A turning lidar stands on top of a drone's electronics box. This part closes the box and carries the lidar's turret. The datum is the turret's axis, at the part's underside.

- The box is an octagon, 150 × 148 mm, with corners at (±50, ±74) and (±75, ±63).
- It offers M3 threads at (±70.5, ±60), on stops that set the height over a foam gasket. Toward each screw, the gasket's inner edge is 85 mm from the axis.
- The turret's flange, 58 mm across, comes from below with an O-ring. It has four M3 threads at 45°, 23.5 mm out, and a 38 mm neck that goes up through.
- The turning head weighs 0.8 kg, 80 mm up, and sees 3 g sideways.
- Rotors shake it at 63 to 100 Hz; it must not resonate there.
- An inertial sensor hangs below at (-48, 0), on M3 screws at y = ±10. It must move with the lidar.
- A 12 mm button sits at (62, 0).
- 150 a year.

Stiffness decides this part. The head puts 0.8 × 3 × 9.81 × 0.08 = 1.9 N m into the lid, and a flat 2 mm sheet bends easily under such a tilt.

So the lid is milled from 6061-T6 plate as a 2 mm skin with ribs 14 mm deep underneath. A ring, 59 mm inside and 65 mm outside, surrounds the turret's flange. From it four ribs, 2.5 mm thick, run toward the corner screws, where the load leaves. They end 82 mm out, inside the gasket, and join the ring with 7 mm fillets. I estimate that the head rocks at 145 Hz or more, still to be tested.

The sensor hangs just outside the ring on the same skin, so it follows the lidar.

The ribs are all underneath, so the top has no pockets to hold water. The neck's hole is 38.3 mm and centres the turret. The flange's O-ring seals against the plain underside.

CAD program (build123d, mm):

```python
"""Lid. Ribbed underneath, so that lidar and inertial sensor move as one."""

import math
from build123d import *

SHEET_T = 2
BUTTON_HOLE = 12.2
BOX_PLAN = [(50, 74), (75, 63)]
LID_SCREWS = [(s * 70.5, t * 60) for s in (1, -1) for t in (1, -1)]
LID_RIB_T, LID_RIB_H, LID_RIB_REACH, LID_RING = 2.5, 14, 82, (65, 59)  # ribs from a ring round the turret toward the four corner screws; they end inside the gasket
STATUS_AT, IMU_AT, IMU_PITCH = (62, 0), (-48, 0), 20
NECK_OD = 38
TURRET_SCREWS = [(23.5 * math.cos(math.radians(a)), 23.5 * math.sin(math.radians(a))) for a in (45, 135, 225, 315)]
UP = (Align.CENTER, Align.CENTER, Align.MIN)
CUT = Mode.SUBTRACT


def outline(points, radius=0, plane=Plane.XY):
    with BuildSketch(plane) as shape:
        with BuildLine():
            Polyline(*points, close=True)
        make_face()
        if radius:
            fillet(shape.vertices(), radius)
    return shape.sketch


def mirrored(quarter):
    """A whole outline from its corners in the quarter where x and y are positive, listed from the y axis to the x axis."""
    right = quarter + [(x, -y) for x, y in reversed(quarter)]
    return (right + [(-x, y) for x, y in reversed(right)])[::-1]


def boss(d, z0, z1, at=((0, 0),), mode=Mode.ADD):
    with Locations(*[(x, y, z0) for x, y in at]):
        Cylinder(d / 2, z1 - z0, align=UP, mode=mode)


def bore(d, z0, z1, at=((0, 0),)):
    boss(d, z0, z1, at, CUT)


def box_outline():
    return outline(mirrored(BOX_PLAN), 3)


LID_HOLE = NECK_OD + 0.3
IMU_SCREWS = [(IMU_AT[0], IMU_AT[1] + side * IMU_PITCH / 2) for side in (1, -1)]


def lid_ribs():
    with BuildSketch() as ribs:
        Circle(LID_RING[0] / 2)
        for x, y in LID_SCREWS[:2]:
            SlotOverall(2 * LID_RIB_REACH, LID_RIB_T, rotation=math.degrees(math.atan2(y, x)))
        fillet([v for v in ribs.vertices() if abs(math.hypot(v.X, v.Y) - LID_RING[0] / 2) < 0.01 and abs(v.Y) > 1], 7)
    return ribs.sketch


with BuildPart() as lid:
    extrude(box_outline(), SHEET_T, dir=(0, 0, 1))
    extrude(lid_ribs(), LID_RIB_H, dir=(0, 0, -1))
    bore(LID_RING[1], -LID_RIB_H, 0)
    bore(LID_HOLE, 0, SHEET_T)
    bore(BUTTON_HOLE, 0, SHEET_T, [STATUS_AT])
    bore(3.4, 0, SHEET_T, LID_SCREWS + TURRET_SCREWS + IMU_SCREWS)

result = lid.part
```
